Under a kettle's 90 mm lid sits a piece that centres it in the neck and holds its spring. Heights run from the lid's seat: the neck narrows from 81 mm at the seat to a throat of 78.4 mm at -6 mm, and the spring, an open ring of 1.2 mm wire, has three lobes of 6 mm radius, 120° apart, which at -8 mm must reach out to 39.9 mm radius and give way inward at the throat. The lid's rim is folded round this piece's edge, up to 88.6 mm across and from 0.5 mm up; a pull of up to 32 N on the lid goes through it to the lobes, the knob's screw is driven from below, steam condenses inside, and 100,000 are needed yearly.

I draw a flanged cup in 304 stainless, 0.4 mm, as it lives in steam and is washed with the lid. The flange reaches 88.6 mm and is clamped by the lid's folded rim, so no weld marks the lid.

The wall is 78 mm across, 0.2 mm a side inside the throat, and centres the lid. It reaches 14 mm down, and its last 4 mm taper in at 30°, which finds the neck when the lid is put on blind.

Three slots, 9.3 by 1.4 mm, let the lobes through. Their lower edges take the pull when the lid is lifted: 32 N / 3, about 11 N each. Their ends stop the lobes from springing out too far when the lid is off.

The floor is punched out to 64 mm. Condensate drains, a brush gets in, and the driver reaches the knob's screw. The cut edges are rounded by polishing, as fingers touch them.

The model, in OpenSCAD:

```openscad
// Lid pan.

$fn = 96;

THROAT_DEPTH = 6;
NECK_FLARE = 20;
LID_R = 45;
LID_T = 0.5;
PAN_T = 0.4;
PAN_R = 39;
PAN_DEPTH = 14;
PAN_BENDS = [2, 3, 1];  // floor, lead, rim
PAN_SLOT = [9.3, 1.4];
// a taper finds the neck; the floor is open, to drain and to be washed
PAN_LEAD = 30;
PAN_LEAD_H = 4;
PAN_HOLE = 64;
LID_WIRE_D = 1.2;
LOBES = 3;
LOBE_SEAT = 1.9;

// the middle of the wire where it bears on the flare
LOBE_Z = -THROAT_DEPTH - LOBE_SEAT * cos(NECK_FLARE) - LID_WIRE_D / 2 * sin(NECK_FLARE);
LOBE_STEP = 360 / LOBES;
PAN_SLOT_Z = LOBE_Z + (PAN_SLOT[1] - LID_WIRE_D) / 2;  // the wire pulls on the slots' lower edges

// The arc of radius r that rounds corner p between its neighbours a and b.
function bend(a, p, b, r, steps = 8) =
    let (
        u = (a - p) / norm(a - p),
        v = (b - p) / norm(b - p),
        half = acos(u * v) / 2,
        inward = (u + v) / norm(u + v),
        centre = p + inward * r / sin(half),
        middle = atan2(-inward[1], -inward[0]),
        sweep = -sign(cross(u, v)) * (90 - half)
    )
    [for (i = [-steps:steps])
        let (angle = middle + sweep * i / steps)
        centre + r * [cos(angle), sin(angle)]];

// The sheet's section; its wall centres the lid in the neck's throat.
module pan_profile() {
    lead_r = PAN_R - PAN_LEAD_H * tan(PAN_LEAD);
    rim_r = LID_R - LID_T - PAN_T / 2;
    outside = [
        [lead_r, -PAN_DEPTH],
        [PAN_R, PAN_LEAD_H - PAN_DEPTH],
        [PAN_R, LID_T]
    ];
    inside = [
        [lead_r - PAN_T * tan((90 - PAN_LEAD) / 2), PAN_T - PAN_DEPTH],
        [PAN_R - PAN_T, PAN_LEAD_H - PAN_DEPTH + PAN_T * tan(PAN_LEAD / 2)],
        [PAN_R - PAN_T, LID_T + PAN_T]
    ];
    points = [
        [PAN_HOLE / 2, -PAN_DEPTH],
        outside[0], outside[1], outside[2],
        [rim_r, LID_T],
        [rim_r, LID_T + PAN_T],
        inside[2], inside[1], inside[0],
        [PAN_HOLE / 2, PAN_T - PAN_DEPTH]
    ];

    floor_bend = PAN_BENDS[0];
    lead_bend = PAN_BENDS[1];
    rim_bend = PAN_BENDS[2];
    radii = [
        0,
        floor_bend, lead_bend, rim_bend,
        0,
        0,
        rim_bend + PAN_T, lead_bend - PAN_T, floor_bend - PAN_T,
        0
    ];

    polygon([
        for (i = [0:len(points) - 1])
            each (radii[i] == 0
                ? [points[i]]
                : bend(points[i - 1], points[i], points[i + 1], radii[i]))
    ]);
}

module slot() {
    translate([0, 0, PAN_SLOT_Z])
        rotate([90, 0, 90])
            linear_extrude(LID_R)
                hull()
                    for (side = [-1, 1])
                        translate([side * (PAN_SLOT[0] - PAN_SLOT[1]) / 2, 0])
                            circle(d = PAN_SLOT[1]);
}

module pan() {
    difference() {
        rotate_extrude($fn = 360)
            pan_profile();
        for (k = [0:LOBES - 1])
            rotate([0, 0, k * LOBE_STEP])
                slot();
    }
}

pan();
```
